Front half of a handheld gauge's housing, holding its display, keys, board and probe stem. Sizes in mm; x from the centreline, y from the foot, z from the seam.

- Rear half: 1.2 high tongue, inset 1.1; 2.2 screws at (±12,82), (±26.4,142).
- Stem: 15 round to y 53.7, 18 hexagon to y 77.1.
- O-ring: 15×1.5, round the stem, squeezed to 1.2 between the neck's end wall at y 52.5 and the hexagon.
- Collar: 24.1 bore, y 45 to 50.5.
- Board: top z 6.6; 2.2 screws at (±19,99), (±19,133.5).
- Switch stems: 3.5 across, tops z 14.1, at (0,103.5), (0,114.5), (±12,114.5).
- Key film: 50×39.5, from y 95, keys raised 0.5.
- LCD: 46×17, tilted 29° toward the top, face centred at y 148.3, under a 57×22×1 window.
- Left: 5 jack nose at y 125, z 2.5.
- Right: 2.4 strap-eye neck at y 123, z 0.
- 100 N sideways on the foot; 50 N on the strap.
- Room: 80 wide, 16 high.
- Grit; 0 to 50 °C; 3,000 a year.

A knock on the foot loads this shell hardest, through the stem. Four ribs at y 56 to 75.5, at least 1.2 mm wide, hold the hexagon. If only the outer two bear, the first takes 100 × 75.5 / 19.5 = 387 N, or 387 / (1.2 × 10.4) = 31 MPa on one flat. ABS yields at about 40 MPa.

Injection moulding forms all the seats in one piece. General walls are 2 mm. The slope has 2.4 mm, which leaves 1.4 mm under the window. The jack and strap-eye openings run to the seam, and the display opening follows the mould's pull, so none of them needs a slide.

A half-round spigot, 24 mm across and 5 mm long, enters the collar, which closes the neck without screws. The film lies at z 13.7, so the switch stems end inside its raised keys. Their 4.5 mm holes leave 0.5 mm all round. Bosses with 1.6 mm pilot holes take the screws.

The model, in build123d:

```python
"""Front shell."""

from functools import cache
from itertools import accumulate, chain, pairwise
from math import cos, dist, radians, sin
from build123d import *

HALF, WALL, DRAFT, PLAY, SLIP = 14, 2, 1, 0.2, 0.05
NECK_Y, NECK_D, LENGTH, WIDTH, WIDEST_Y = 50.5, 28, 161, 65, 132
PLAN = [  # a point of the seam, and the point where the rounded side meets the flat face
    ((NECK_D / 2, NECK_Y), (0.5, NECK_Y)), ((15, 61), (2.5, 63.5)), ((18.5, 70.5), (8, 75.5)),
    ((23.5, 79), (15, 83.5)), ((27.5, 87.5), (20, 90.5)), ((30.5, 100), (23.5, 101)),
    ((32, 116), (25.5, 116.5)), ((WIDTH / 2, WIDEST_Y), (26, WIDEST_Y)), ((31.5, 146), (25.5, 145.5)),
    ((30.5, 153.5), (25, 152)), ((29, 157.5), (24, 154.5)), ((25.5, 159.5), (22, 155.5)),
    ((14, 160.5), (13, 156.5)), ((0, LENGTH), (0, 157))]
LIP_INSET, LIP_H, LIP_RUNS = 1.1, 1.2, ((61, 119), (136, 153))
SPIGOT_D, SPIGOT_L = 24, 5  # inside the collar
RIB, RIB_DRAFT = 1.2, 0.6
DIMPLE_Y, DIMPLE_R, DIMPLE_DEPTH = 70.5, 28, 2.2
CREASE_Y, SLOPE_ANGLE, SLOPE_WALL, DISPLAY_DOWN = 139, 29, 2.4, 12
SLOPE = Plane(Pos(0, CREASE_Y, HALF) * Rot(-SLOPE_ANGLE, 0, 0))
DISPLAY = Plane(SLOPE.location * Pos(0, DISPLAY_DOWN))
OPENING = (42.5, 13)
WINDOW_W, WINDOW_H, WINDOW_BULGE, WINDOW_R, WINDOW_T = 54, 19.5, 1.4, 3, 1
LCD, LCD_GUIDE_L, LCD_GUIDE_Z = (46, 17, 2.5), 6, 3
OVERLAY_SIDE = [(24.5, 134.5), (25, 124), (22.5, 112), (15.5, 101.5), (0, 95)]
OVERLAY_DIP_Y = 131
OVERLAY_Z = HALF - 0.3
KEY_Y = 114.5
KEY_PITCH = 12
POWER_Y = 103.5
KEY_HOLE = 4.5
KEY_ROOM, KEY_SINK, KEY_LAND = 16, 0.5, 3
KEYS = {"units": (-KEY_PITCH, KEY_Y), "zero": (0, KEY_Y), "average": (KEY_PITCH, KEY_Y), "power": (0, POWER_Y)}
JACK_X = 29.5
JACK_Y = 125
JACK_Z = 2.5
JACK_NOSE_D = 5
PORT_D = 8.5
PORT_X = 31.4
JACK = (14.5, 6, 5)
EYE_X = 32.4
EYE_Y = 123
EYE_NECK_D = 2.4
EYE_NECK_L = 2.6
EYE_HEAD_D = 6
BOARD_Z = JACK_Z + JACK[2] / 2
BOARD_T = 1.6
BOARD_TOP = BOARD_Z + BOARD_T
BOARD_SCREWS = [(s * x, y) for x, y in ((19, 99), (19, 133.5)) for s in (-1, 1)]
CASE_SCREWS = [(s * x, y) for x, y in ((12, 82), (26.4, 142)) for s in (-1, 1)]
CASE_SCREW_L = 9.5
PILOT_D = 1.6
BOSS_D = 4.4
COLLAR_Y = 37
PROUD = 1
BARREL_D = 15
ORING_ROOM = 1.2
FLANGE_Y, FLANGE_AF = NECK_Y + WALL + ORING_ROOM, 18
SADDLES = [56 + k * 6.5 for k in range(4)]
COIL_Y = 50
CHEEK = 0.8
CHAMBER = 3
WINDING_Y = [COIL_Y + CHEEK + k * (CHEEK + CHAMBER) for k in range(3)]
CORE_L = 8
CORE_Y = WINDING_Y[1] + (CHAMBER - CORE_L) / 2 - PROUD  # a core inside the stem; the stem's end is counted from it
FOLLOWER_Y = CORE_Y + CORE_L
FOLLOWER_L = 4
SPRING_Y = FOLLOWER_Y + FOLLOWER_L
SPRING_L = 10
CAP_Y = SPRING_Y + SPRING_L
CAP_L = 4
STEM_END = CAP_Y + CAP_L


def both_sides(points):
    """The points of a right half, then their mirror images."""
    return [*points, *((-x, y) for x, y in reversed(points) if abs(x) > 1e-6)]


def post(places, size, z0, z1, draft=DRAFT, radius=0):
    """Round or oblong posts of this size at z0, which widen by their draft toward z1."""
    with BuildPart(mode=Mode.PRIVATE) as posts:
        with BuildSketch(Plane.XY.offset(z0)), Locations(*places):
            if not isinstance(size, tuple):
                Circle(size / 2)
            elif radius:
                RectangleRounded(*size, radius)
            else:
                Rectangle(*size)
        extrude(amount=z1 - z0, taper=-draft)
    return posts.part


@cache
def hull(wall=0):
    """Half of the housing's form, or what lies a wall inside it."""
    stations = [0, *accumulate(dist(a, b) for a, b in pairwise(both_sides([seam for seam, _ in PLAN])))]
    outlines = []
    for angle in (0, 15, 30, 45, 60, 75, 88):
        rise = sin(radians(angle)) / sin(radians(88))
        share = 0.95 * (1 - cos(radians(angle))) + 0.05 * rise
        points = []
        for seam, flat in PLAN:
            inward = Vector(flat) - Vector(seam)
            point = Vector(seam) + inward.normalized() * (wall + (inward.length - wall) * share)
            points.append((point.X, point.Y))
        points = [(x, y, (HALF - wall) * rise) for x, y in both_sides(points)]
        side = Edge.make_spline(points, [(0, 1, 0), (0, -1, 0)], parameters=stations, scale=False)
        outlines.append(Wire([side, Edge.make_line(points[-1], points[0])]))
    return Solid.make_loft(outlines)


def lip(inset, z0, z1, longer=0):
    """The seam's outline, set in, from z0 to z1; it stays clear of jack and strap eye."""
    with BuildPart(mode=Mode.PRIVATE) as plug:
        extrude(hull(inset).faces().sort_by(Axis.Z)[0].moved(Pos(0, 0, z0)), z1 - z0, dir=(0, 0, 1))
        ends = [0, *chain(*LIP_RUNS), LENGTH + 1]
        for y0, y1 in zip(ends[::2], ends[1::2]):
            with Locations((0, (y0 + y1) / 2)):
                Box(WIDTH, y1 - y0 - 2 * longer, HALF, mode=Mode.SUBTRACT)
    return plug.part


def half_round(d, y0, y1):
    with BuildPart(mode=Mode.PRIVATE) as half:
        with BuildSketch(Plane.ZX.offset(y0)):
            Circle(d / 2)
        extrude(amount=y1 - y0)
        split(bisect_by=Plane.XY)
    return half.part


def notch(d, x0, x1, y, z):
    """An opening through a side wall, round about (y, z) and open toward the seam."""
    with BuildPart(mode=Mode.PRIVATE) as cutter:
        with BuildSketch(Plane.YZ.offset(x0)), Locations((y, z - d / 2)):
            SlotCenterToCenter(d, d, rotation=90)
        extrude(amount=x1 - x0)
    return cutter.part


@cache
def room():
    """The inside of a shell, with the saddles that close on the stem's hexagon without play."""
    with BuildPart(mode=Mode.PRIVATE) as saddles:
        add(post([(0, y) for y in SADDLES], (WIDTH, RIB), 0, HALF, RIB_DRAFT))
        with BuildSketch(Plane.XZ):
            RegularPolygon(FLANGE_AF / 2, 6, major_radius=False)
        extrude(amount=-STEM_END, mode=Mode.SUBTRACT)
    with BuildPart(mode=Mode.PRIVATE) as inside:
        add(hull(WALL))
        split(bisect_by=Plane(Pos(0, NECK_Y + WALL, FLANGE_AF / 2) * Rot(-90 - RIB_DRAFT, 0, 0)))
        add(saddles.part, mode=Mode.SUBTRACT)
    return inside.part


def eye_seat(side):
    """A flat inside the wall, which fills the strap eye's groove."""
    x = EYE_X - EYE_NECK_L + SLIP + WALL / 2
    return post([(side * x, EYE_Y)], (WALL, EYE_HEAD_D + 1), 0, HALF, RIB_DRAFT)


def window_outline(grow=0):
    x, y = WINDOW_W / 2 + grow, WINDOW_H / 2 + grow
    with BuildSketch(mode=Mode.PRIVATE) as outline:
        with BuildLine():
            for s in (-1, 1):
                ThreePointArc((-x, s * y), (0, s * (y + WINDOW_BULGE)), (x, s * y))
                ThreePointArc((s * x, -y), (s * (x + WINDOW_BULGE), 0), (s * x, y))
        make_face()
        fillet(outline.vertices(), WINDOW_R + grow)
    return outline.sketch


def overlay_outline(grow=0):
    middle = Vector(0, KEY_Y)
    side = [p + (p - middle).normalized() * grow for p in map(Vector, both_sides(OVERLAY_SIDE))]
    with BuildSketch(mode=Mode.PRIVATE) as outline:
        with BuildLine():
            Spline(side)
            ThreePointArc(side[-1], (0, OVERLAY_DIP_Y + grow), side[0])
        make_face()
        fillet(outline.vertices(), 1.5)
    return outline.sketch


@cache
def front_form():
    """The front shell as it looks from outside."""
    with BuildPart(mode=Mode.PRIVATE) as form:
        add(hull())
        split(bisect_by=SLOPE, keep=Keep.BOTTOM)
        add(half_round(SPIGOT_D, NECK_Y - SPIGOT_L, NECK_Y))
        with Locations((0, DIMPLE_Y, HALF - DIMPLE_DEPTH + DIMPLE_R)):
            Sphere(DIMPLE_R, rotation=(90, 0, 0), mode=Mode.SUBTRACT)
        with BuildSketch(Plane.XY.offset(OVERLAY_Z)):
            add(overlay_outline(PLAY))
        extrude(amount=1, mode=Mode.SUBTRACT)
        with BuildSketch(Plane.XY.offset(OVERLAY_Z - KEY_SINK)):  # the keys flex into a shallow room, whose floor backs them
            SlotCenterPoint(KEYS["zero"], KEYS["units"], KEY_ROOM)
            lowest = OVERLAY_SIDE[-1][1] + KEY_LAND + KEY_ROOM / 2
            SlotCenterPoint((0, (KEY_Y + lowest) / 2), (0, lowest), KEY_ROOM)
        extrude(amount=WALL, mode=Mode.SUBTRACT)
        with BuildSketch(DISPLAY.offset(-WINDOW_T)):
            add(window_outline(PLAY))
        extrude(amount=2 * WINDOW_T, mode=Mode.SUBTRACT)
        with BuildSketch(DISPLAY.offset(-WINDOW_T)):  # the recess's upper wall stands along the pull
            add(window_outline(1.5 * PLAY))
        extrude(amount=2 * WINDOW_T, dir=(0, 0, 1), mode=Mode.SUBTRACT)
    return form.part


def open_neck_and_sides(side):
    """Cuts the seats of stem, jack and strap eye in the front (1) or rear (-1) shell."""
    add(half_round(SPIGOT_D - 2 * WALL, COLLAR_Y, NECK_Y), mode=Mode.SUBTRACT)
    add(half_round(BARREL_D + PLAY / 2, COLLAR_Y, FLANGE_Y), mode=Mode.SUBTRACT)
    add(notch(EYE_NECK_D, side * JACK_X, side * WIDTH, EYE_Y, 0), mode=Mode.SUBTRACT)
    # the jack's round recess runs straight on to the seam
    add(notch(PORT_D, -side * PORT_X, -side * WIDTH, JACK_Y, side * JACK_Z), mode=Mode.SUBTRACT)
    add(notch(JACK_NOSE_D + 2 * PLAY, -side * JACK_X, -side * WIDTH, JACK_Y, side * JACK_Z), mode=Mode.SUBTRACT)


with BuildPart() as hollow:
    add(room())
    split(bisect_by=SLOPE.offset(-SLOPE_WALL), keep=Keep.BOTTOM)
    add(lip(LIP_INSET - PLAY, -1, LIP_H + PLAY, PLAY))
    with Locations((0, DIMPLE_Y, HALF - DIMPLE_DEPTH + DIMPLE_R)):
        Sphere(DIMPLE_R + WALL, rotation=(90, 0, 0), mode=Mode.SUBTRACT)
    add(post(CASE_SCREWS, BOSS_D, 0, HALF), mode=Mode.SUBTRACT)
    add(post(BOARD_SCREWS, BOSS_D, BOARD_TOP, HALF), mode=Mode.SUBTRACT)
    add(eye_seat(1), mode=Mode.SUBTRACT)
    guides = [(s * (LCD[0] / 2 + PLAY + RIB / 2), DISPLAY.origin.Y) for s in (-1, 1)]
    add(post(guides, (RIB, LCD_GUIDE_L), LCD_GUIDE_Z, HALF, RIB_DRAFT), mode=Mode.SUBTRACT)  # they centre the LCD
with BuildPart() as shell:
    add(front_form())
    add(hollow.part, mode=Mode.SUBTRACT)
    open_neck_and_sides(1)
    with BuildSketch(DISPLAY.offset(-WINDOW_T)):
        RectangleRounded(*OPENING, 0.5)
    extrude(amount=WALL, dir=(0, 0, 1), both=True, mode=Mode.SUBTRACT)
    with BuildSketch(Plane.XY.offset(HALF)), Locations(*KEYS.values()):
        Circle(KEY_HOLE / 2)
    extrude(amount=-2 * WALL, mode=Mode.SUBTRACT)
    add(post(BOARD_SCREWS, PILOT_D, HALF - WALL, BOARD_TOP, RIB_DRAFT), mode=Mode.SUBTRACT)
    add(post(CASE_SCREWS, PILOT_D, CASE_SCREW_L, 0, RIB_DRAFT), mode=Mode.SUBTRACT)

result = shell.part
```
